In a height-adjustable conveyor stand, this is the sliding upper half of a leg carrying up to 3.1 kN. Heights are above the floor at the normal setting, from which it must go 94 mm down and 60 mm up without steps. Outside it runs a lower leg, a channel 77.2 mm wide inside that ends at 260 mm and has six 45° slots, 10.8 mm wide, every 32 mm from 67 to 227 mm; two M10 square-neck bolts clamp the two together. The leg's floor plate is 4 mm thick. A cross tie 70 mm wide enters from the inner side, its back at 316 mm, with two 6 mm rivets at 331 mm, 20 mm apart. At the top a tilting head turns on an M10 bolt at 472.4 mm and locks with another 63.5 mm higher; the head's flange passes above, at 569.5 mm. Indoors; 32,000 a year.

A channel guides itself inside the lower leg and takes the tie between its flanges, so I form one from 2.7 mm galvanised coil in a progressive die: 76.2 × 38.1 mm outside, 70.8 mm inside. It runs from 98 to 555 mm, so that at the lowest setting it stands on the floor plate.

Four slots slant the opposite way to the leg's, and each bolt sits where two cross. One crossing gives 34 mm either way; as the leg's slots repeat every 32 mm, moving the bolts leaves no gap in the range. The slots are 10.8 mm wide to hold the bolts' square necks, and end about 8 mm before the bends.

The leg slides over the rivets at low settings, so their holes are countersunk on the outside to 9.8 mm and the rivets finish flush. At the top, the pivot hole is round and the locking hole square, which stops that bolt from turning.

The model, in CadQuery:

```python
"""Upright. y is the height above the floor."""

import cadquery as cq

SHEET = 2.7  # 12 gauge; every bend has an inside radius of one thickness
BED_Z = 574
UPRIGHT_W, UPRIGHT_DEPTH, UPRIGHT_L, UPRIGHT_GAP = 76.2, 38.1, 457, 19
PIVOT_DROP = 101.6
ARC_R = 63.5
PIVOT_HOLE = 10.5
TIE_Z = 316
TIE_HOLE, TIE_HOLES, TIE_HOLE_H, TIE_SINK = 6.2, 20, 15, 9.8  # the rivets are set flush outside, where the lower leg slides over them
SLOT_W, SLOT_L, SLOT_SLANT, SLOT_PITCH = 10.8, 54, 45, 32  # the width clears the largest square neck of ISO 8678, 10.58
LEG_SLOT_Z = [67 + i * SLOT_PITCH for i in range(6)]
CLAMP_Z = [LEG_SLOT_Z[2], LEG_SLOT_Z[5]]
UPRIGHT_SLOT_Z = [z + i * SLOT_PITCH for z in CLAMP_Z for i in range(2)]
PIVOT_Z = BED_Z - PIVOT_DROP
UPRIGHT_Z = BED_Z - UPRIGHT_GAP - UPRIGHT_L


def channel(width, depth, length, t):
    """A formed U along y, its back on the xy plane."""
    outside = (
        cq.Workplane("XY")
        .box(width, length, depth, centered=(True, False, False))
        .edges("|Y and <Z")
        .fillet(2 * t)
    )
    inside = (
        cq.Workplane("XY")
        .box(width - 2 * t, length, depth - t, centered=(True, False, False))
        .edges("|Y and <Z")
        .fillet(t)
        .translate((0, 0, t))
    )
    return outside.cut(inside)


upright = (
    channel(UPRIGHT_W, UPRIGHT_DEPTH, UPRIGHT_L, SHEET)
    .translate((0, UPRIGHT_Z, 0))
    .copyWorkplane(cq.Workplane("XY"))
    .pushPoints([(0, z) for z in UPRIGHT_SLOT_Z])
    .slot2D(SLOT_L + SLOT_W, SLOT_W, SLOT_SLANT)
    .cutBlind(SHEET)
    .copyWorkplane(cq.Workplane("XY"))
    .moveTo(0, PIVOT_Z)
    .circle(PIVOT_HOLE / 2)
    .cutBlind(SHEET)
    .copyWorkplane(cq.Workplane("XY"))
    .moveTo(0, PIVOT_Z + ARC_R)
    .rect(SLOT_W, SLOT_W)  # takes the lock bolt's square neck
    .cutBlind(SHEET)
    .copyWorkplane(cq.Workplane("YX", origin=(0, TIE_Z + TIE_HOLE_H, 0)))
    .pushPoints([(0, -TIE_HOLES / 2), (0, TIE_HOLES / 2)])
    .cskHole(TIE_HOLE, TIE_SINK, 90)
)

result = upright
```
